Under the removable upper half of a surveying instrument, three of these drop into the base, centre it and let a sliding plate lock it down. Taking the foot's underside as zero, each one fills a 10.2 mm hole that runs from 0.3 to 3 mm below, and is then hooked by a 2 mm steel plate whose lower face lies 5.3 mm below and which slides in sideways, pulling down with 50 N. Until the head lifts it, a spring holds the plate 0.25 mm lower. Above zero there is an aluminium boss 8 mm thick to hold it. It is wet and gritty work with frequent changes of base, and we use 12,000 a year.

Centring and hooking happen on one short pin, so it is turned from 303 stainless bar with every diameter on one axis. A 10 mm collar, 2.8 mm long, sits in the 10.2 mm hole. Below it a 6 mm neck leaves a 2.5 mm groove for the 2 mm plate, and the 10 mm head is 3.4 mm high.

The plate arrives sideways against a spring, so the head's upper edge is a ramp, 0.55 mm high over 1.2 mm, that lifts it on. A 1.5 mm chamfer at the tip finds the hole. With the pull 4 mm off centre the neck sees 200 N mm, or about 9 MPa in bending. The weakest section is the 3.8 mm undercut above the collar: with no help from the collar's seat it would see 37 MPa in bending and 4 MPa in tension, still far below the 240 MPa or so at which 303 yields.

An M5 threaded shank 7.5 mm long stays inside the 8 mm boss, with an undercut so that the collar seats flat. A slot across the tip takes a screwdriver.

CAD program (build123d, mm):

```python
"""Stud."""

from build123d import *

SEAT_Z = 44  # the foot's underside; this and LOCK_Z are heights in the whole instrument
STUD_D = 10
STUD_NECK = 6
STUD_HEAD = 3.4
TOOL_SLOT = (1.5, 1.2)  # width and depth, for a screwdriver
LOCK_Z = 38.7
STUD_RAMP = (1.2, 0.55)
CUT = Mode.SUBTRACT


def level(z, way=1):
    """Looking down on height z, or up at it."""
    return Plane((0, 0, z), (1, 0, 0), (0, 0, way))


def half_section(*corners):
    """Half the section of a round piece, from corners (diameter, z) or (diameter, z, chamfer)."""
    points = []
    for before, (d, z, *edge), after in zip(corners[-1:] + corners[:-1], corners, corners[1:] + corners[:1]):
        here = Vector(d / 2, z)
        points += [here + (Vector(n[0] / 2, n[1]) - here).normalized() * edge[0] for n in (before, after)] if edge else [here]
    with BuildSketch(Plane.XZ) as section:
        Polygon(*[(p.X, p.Y) for p in points], align=None)
    return section.sketch


def oblong(plane, x0, x1, y0, y1, radius=0):
    with BuildSketch(plane) as sketch:
        with Locations(((x0 + x1) / 2, (y0 + y1) / 2)):
            RectangleRounded(x1 - x0, y1 - y0, radius) if radius else Rectangle(x1 - x0, y1 - y0)
    return sketch.sketch


def tool_slot(plane, length):
    extrude(oblong(plane, -TOOL_SLOT[0] / 2, TOOL_SLOT[0] / 2, -length / 2, length / 2), -TOOL_SLOT[1], mode=CUT)


STUD_HOOK = LOCK_Z - SEAT_Z


def stud_blank():
    hook, (run, rise) = STUD_HOOK, STUD_RAMP
    with BuildPart() as stud:  # z = 0 under the foot
        revolve(half_section((0, hook - STUD_HEAD), (STUD_D, hook - STUD_HEAD, 1.5), (STUD_D, hook - rise), (STUD_D - 2 * run, hook), (STUD_NECK, hook), (STUD_NECK, hook + 2.5), (STUD_D, hook + 2.5),
                             (STUD_D, 0), (3.8, 0), (3.8, 1.3), (5, 1.3), (5, 7.5, 0.5), (0, 7.5)), Axis.Z)
    return stud.part


with BuildPart() as stud:
    add(stud_blank())
    tool_slot(level(STUD_HOOK - STUD_HEAD, -1), STUD_D)

result = stud.part
```
